- Drives the ring gear that turns a welding torch, inside a robot's wrist.
- Datum: the rear face of a pair of ball bearings; distances run forward along the shaft.
- Bearings: two of 10 × 22 × 6 mm, from 0 to 12. A needle bearing for an 8 mm journal, from 37.5 to 45.5, without an inner ring.
- A spacer lies on the shaft from 12 to 20.
- Ring gear: 68 teeth, module 1, profile shift −0.4, from 21 to 37, 40 mm off the axis. Reduction 5.67:1.
- A bevel wheel of 10 mm bore, from −10.4 to −0.5, with a 3 mm key. It must come off by hand for shimming, and is held by an M4 end screw.
- Load: 765 N at the teeth, twice that at peak; 1,300 rpm.
- Room: −10.4 to 45.5, where the needle bearing's blind seat ends. In grease. 200 a year.

The ratio gives 12 teeth, and so few would be undercut without a profile shift of at least 0.29. I use +0.4, which matches the ring gear and leaves the centres at 40 mm. Teeth and shaft are one piece of 16MnCr5, turned, hobbed and case-hardened, as the needles run straight on the steel.

The roots are 10.3 mm across, just above the finished 10.01 mm bearing seat, so the hob's run-out leaves no mark in it. The teeth's end face is the shoulder for spacer and bearings. Held at both ends, the 10 mm section sees under 50 MPa at 765 N; overhung from the pair, it would see well over 100.

Each journal is ground for its job: 10.01 mm for pressed bearings, 9.98 mm where the wheel slides, 7.99 mm for the needles. The shaft stops 0.4 mm short of the wheel's end, so that the screw clamps the wheel. That end stays soft, so the M4 thread doesn't turn brittle.

The model, in build123d:

```python
"""Pinion shaft, with its front toward +z. The brief's datum, the rear face of the ball bearings, lies at z = 19."""

import math
from typing import NamedTuple
from build123d import *

class Side(NamedTuple):
    """A face square to an axis: the way it looks, its level, and the frame if it is tilted. Points on it are (x, y), (x, z) or (y, z)."""
    way: str
    level: float
    tilt: Location = Location()

    def at(self, u=0, v=0, up=0):
        axis, sign = self.way[1], int(self.way[0] + "1")
        w = self.level + sign * up
        origin = {"X": (w, u, v), "Y": (u, w, v), "Z": (u, v, w)}[axis]
        return self.tilt * Plane(origin, (0, 1, 0) if axis == "X" else (1, 0, 0), [sign * (k == axis) for k in "XYZ"]).location


class Cut(NamedTuple):
    """A machined feature: it starts at `above` over its side and ends at `depth` under it."""
    kind: str
    name: str
    side: Side
    size: object
    depth: float
    at: tuple
    above: float = 0
    cored: float = 0
    lead: float = 0
    pilot: float = 0
    angles: tuple = ()


CENTRE = ((0, 0),)
LEAD = 0.5
PITCH = {3: 0.5, 4: 0.7, 5: 0.8, 6: 1, 8: 1.25, 10: 1.5, 12: 1.75, 16: 2, 18: 1, 20: 1.5, 25: 1.5}
TAP_DRILL = {3: 2.5, 4: 3.3, 5: 4.2, 6: 5, 8: 6.8, 10: 8.5, 12: 10.2, 16: 14, 18: 17, 20: 18.5, 25: 23.5}
SEAT_FIT = 0.02
SMALL_FIT = 0.01


def polar(r, angle, centre=(0, 0)):
    return centre[0] + r * math.cos(math.radians(angle)), centre[1] + r * math.sin(math.radians(angle))


def about(centre, du, dv):
    return centre[0] - du / 2, centre[0] + du / 2, centre[1] - dv / 2, centre[1] + dv / 2


def slotted(name, side, size, depth, at, angles):
    """Small pockets of length, width and corner radius, each turned by its angle."""
    return Cut("slot", name, side, size, depth, at, angles=angles)


def tapped(name, side, m, depth, at, through=False):
    return Cut("tap", name, side, m, depth + 2 * PITCH[m] * through, at, pilot=depth + 3 * PITCH[m])


GEAR_ROOM = (80, 39)
MODULE = 1
PINION_TEETH = 12
PINION_SHIFT = 0.4
BACKLASH = 0.06
RING_GEAR = (40, 56)
LAYSHAFT_BEARING, LAYSHAFT_BEARING_AT, NEEDLE_BEARING = (10, 22, 6), 19, (8, 12, 8)
LAYSHAFT_START, LAYSHAFT_KEY, LAYSHAFT_KEY_SPAN = 9, (3, 1.2), (9.8, 18)
NOSE_PLATE = (63, 56.5, 68)
SHIM = 0.5
ACROSS = {"X": Plane.YZ, "Y": Plane.XZ, "Z": Plane.XY}
CUT = Mode.SUBTRACT


def rounded_path(points, close=True):
    """Lines through (u, v) or (u, v, radius), with an arc at each corner that has a radius."""
    spots, edges, turns = [Vector(p[0], p[1]) for p in points], [], []
    for k, (p, b) in enumerate(zip(points, spots)):
        if len(p) < 3 or not p[2]:
            turns.append((b, None, b))
            continue
        back, ahead = (spots[k - 1] - b).normalized(), (spots[(k + 1) % len(spots)] - b).normalized()
        half = math.acos(back.dot(ahead)) / 2
        turns.append((b + back * (p[2] / math.tan(half)), b + (back + ahead).normalized() * (p[2] / math.sin(half) - p[2]), b + ahead * (p[2] / math.tan(half))))
    for k, (start, middle, end) in enumerate(turns):
        if middle is not None:
            edges.append(Edge.make_three_point_arc(start, middle, end))
        if close or k + 1 < len(turns):
            edges.append(Edge.make_line(end, turns[(k + 1) % len(turns)][0]))
    return Wire(edges)


def outline(points):
    face = Face(rounded_path(points))
    return face if face.normal_at().Z > 0 else -face


def rect(box, r=0):
    u0, u1, v0, v1 = box
    return outline(((u0, v0, r), (u1, v0, r), (u1, v1, r), (u0, v1, r)))


def oblong(long, wide, r):
    """A rectangle about the origin with round corners, or with round ends."""
    if 2 * r < wide:
        return rect(about((0, 0), long, wide), r)
    with BuildSketch() as sketch:
        SlotOverall(long, wide)
    return sketch.sketch


def discs(d, at=CENTRE):
    with BuildSketch() as sketch:
        with Locations(*at):
            Circle(d / 2)
    return sketch.sketch


def prism(sketch, axis, start, end, mode=Mode.ADD, draft=0, on=Location()):
    """Extrudes a sketch along an axis, from one level to another."""
    normal = Vector(*(k == axis for k in "XYZ"))
    plane = Plane(on * Pos(normal * start) * ACROSS[axis].location)
    way = plane.z_dir * ACROSS[axis].z_dir.dot(normal) * math.copysign(1, end - start)
    faces = [plane.location * face for face in sketch.faces()]
    if draft:
        inset = abs(end - start) * math.tan(math.radians(draft))
        rims = [face.outer_wire() for face in faces]
        return add([Solid.make_loft([rim, Pos(way * abs(end - start)) * rim.offset_2d(-inset)], ruled=True) for rim in rims], mode=mode)
    return extrude(faces, abs(end - start), dir=way, mode=mode)


def rod(d, axis, start, end, at=CENTRE, mode=Mode.ADD, on=Location(), draft=0):
    if draft:
        narrowed = d / 2 - abs(end - start) * math.tan(math.radians(draft))
        return [turned(((0, start), (d / 2, start), (narrowed, end), (0, end)), axis, point, mode, on) for point in at]
    return prism(discs(d, at), axis, start, end, mode, on=on)


def turned(profile, axis="Z", at=(0, 0), mode=Mode.ADD, on=Location()):
    """Revolves a profile of (radius, level) or (radius, level, corner radius) about an axis."""
    place = on * Side("+" + axis, 0).at(*at)
    section = profile if isinstance(profile, Face) else outline(profile)
    return revolve((place * Plane.XZ.location) * section, Axis(place.position, place.z_axis.direction), mode=mode)


def stepped(start, outside, inside=(), lead=LEAD):
    """The profile of a turned piece from lists of (diameter, up to level), with a chamfer on each outer corner."""
    def chain(steps):
        levels = [start, *(level for _, level in steps)]
        return [(d / 2, level) for (d, _), a, b in zip(steps, levels, levels[1:]) for level in (a, b)]

    points = chain(outside) + chain(inside or ((0, outside[-1][1]),))[::-1]
    profile = []
    for k, point in enumerate(points):
        here = Vector(*point)
        back, ahead = Vector(*points[k - 1]) - here, Vector(*points[(k + 1) % len(points)]) - here
        size = min(lead, back.length / 3, ahead.length / 3)
        if point[0] and size > 0.15 and ahead.cross(back).Z > 0:
            profile += [(round(p.X, 3), round(p.Y, 3)) for p in (here + back.normalized() * size, here + ahead.normalized() * size)]
        else:
            profile.append(point)
    return tuple(profile)


def cutter(cut):
    """What one cut takes away, with its side on z = 0."""
    top, r = cut.above, cut.size / 2
    if cut.kind == "spigot":
        profile = ((cut.cored / 2, 0), (r, 0), (r, top), (cut.cored / 2, top))
    elif cut.kind == "cone":
        profile = ((0, 0), (r + cut.lead, 0), (r, top), (0, top))
    elif cut.kind in ("tap", "ream"):
        core = TAP_DRILL[cut.size] / 2 if cut.kind == "tap" else r - 0.1
        profile = ((0, top), (r, top), (r, -cut.depth), (core, -cut.depth), (core, -cut.pilot), (0, -cut.pilot - 0.6 * core))
    elif cut.lead:
        profile = ((0, top), (r + cut.lead, top), (r, -cut.lead), (r, -cut.depth), (0, -cut.depth))
    else:
        profile = ((0, top), (r, top), (r, -cut.depth), (0, -cut.depth))
    return Solid.revolve(Plane.XZ.location * outline(profile), 360, Axis.Z)


def machine(cuts):
    """Takes the machined features off the piece that is being built."""
    for cut in cuts:
        if cut.kind == "flat":
            sign = int(cut.side.way[0] + "1")
            prism(rect(cut.size, 8), cut.side.way[1], cut.side.level + sign * cut.above, cut.side.level - sign * cut.depth, CUT, on=cut.side.tilt)
        elif cut.kind == "slot":
            for point, angle in zip(cut.at, cut.angles):
                prism(oblong(*cut.size), "Z", 0, -cut.depth, CUT, on=cut.side.at(*point) * Rot(0, 0, angle))
        else:
            tool = cutter(cut)
            add([cut.side.at(*point) * tool for point in cut.at], mode=CUT)


def gear_outline(teeth, shift):
    """Involute teeth of 20 degrees, with one tooth on +u."""
    pitch, pressure = MODULE * teeth / 2, math.radians(20)
    base, tip, root = pitch * math.cos(pressure), pitch + MODULE * (1 + shift), pitch - MODULE * (1.25 - shift)
    thick = (MODULE * (math.pi / 2 + 2 * shift * math.tan(pressure)) - BACKLASH) / (2 * pitch) + math.tan(pressure) - pressure
    start = max(base, root + 0.3 * MODULE)
    radii = [start + (tip - start) * k / 4 for k in range(5)]
    flank = [(r, math.degrees(thick - math.sqrt(r * r - base * base) / base + math.acos(base / r))) for r in radii]
    foot = flank[0][1] + math.degrees(0.2 * MODULE / root)
    edges = []
    for k in range(teeth):
        here, after = 360 * k / teeth, 360 * (k + 1) / teeth
        up, down = [Vector(*polar(r, here - a)) for r, a in flank], [Vector(*polar(r, here + a)) for r, a in flank[::-1]]
        edges += [Edge.make_line(polar(root, here - foot), up[0]), Edge.make_spline(up), Edge.make_line(up[-1], down[0]), Edge.make_spline(down),
                  Edge.make_line(down[-1], polar(root, here + foot)), Edge.make_line(polar(root, here + foot), polar(root, after - foot))]
    return Face(Wire(edges))


def key_seat(d, key, span):
    """For a square key (width, height over the shaft) on the +x side of a shaft along z."""
    return slotted("key seat", Side("+X", d / 2 + 0.1), (span[1] - span[0], key[0], key[0] / 2), key[0] - key[1] + 0.1, ((0, sum(span) / 2),), (90,))


PINION_D = MODULE * (PINION_TEETH + 2 + 2 * PINION_SHIFT)
PINION_SPAN = (GEAR_ROOM[1], RING_GEAR[1] - 0.4)
PINION_JOURNALS = ((LAYSHAFT_BEARING[0] - SEAT_FIT, LAYSHAFT_START, LAYSHAFT_BEARING_AT - SHIM), (LAYSHAFT_BEARING[0] + SMALL_FIT, LAYSHAFT_BEARING_AT - SHIM, PINION_SPAN[0]),
                   (NEEDLE_BEARING[0] - SMALL_FIT, PINION_SPAN[1], NOSE_PLATE[1] + NEEDLE_BEARING[2] - 0.6))
PINION_CUTS = [key_seat(LAYSHAFT_BEARING[0], LAYSHAFT_KEY, LAYSHAFT_KEY_SPAN)]
PINION_THREAD = [tapped("end screw", Side("-Z", LAYSHAFT_START), 4, 10, CENTRE)]


def pinion_profile(stock=0):
    """With stock for grinding, the first two journals are turned as one."""
    wheel, ball, needle = ((d + stock, end) for d, _, end in PINION_JOURNALS)
    return stepped(LAYSHAFT_START, (*(() if stock else (wheel,)), ball, (PINION_D, PINION_SPAN[1]), needle), lead=0.3)


def tooth_spaces(d, teeth, shift, span):
    with BuildPart() as spaces:
        rod(d + 2, "Z", *span)
        prism(gear_outline(teeth, shift), "Z", *span, CUT)
    return spaces.part


with BuildPart() as shaft:
    turned(pinion_profile())
    add(tooth_spaces(PINION_D, PINION_TEETH, PINION_SHIFT, PINION_SPAN), mode=CUT)
    machine(PINION_CUTS + PINION_THREAD)

result = shaft.part
```
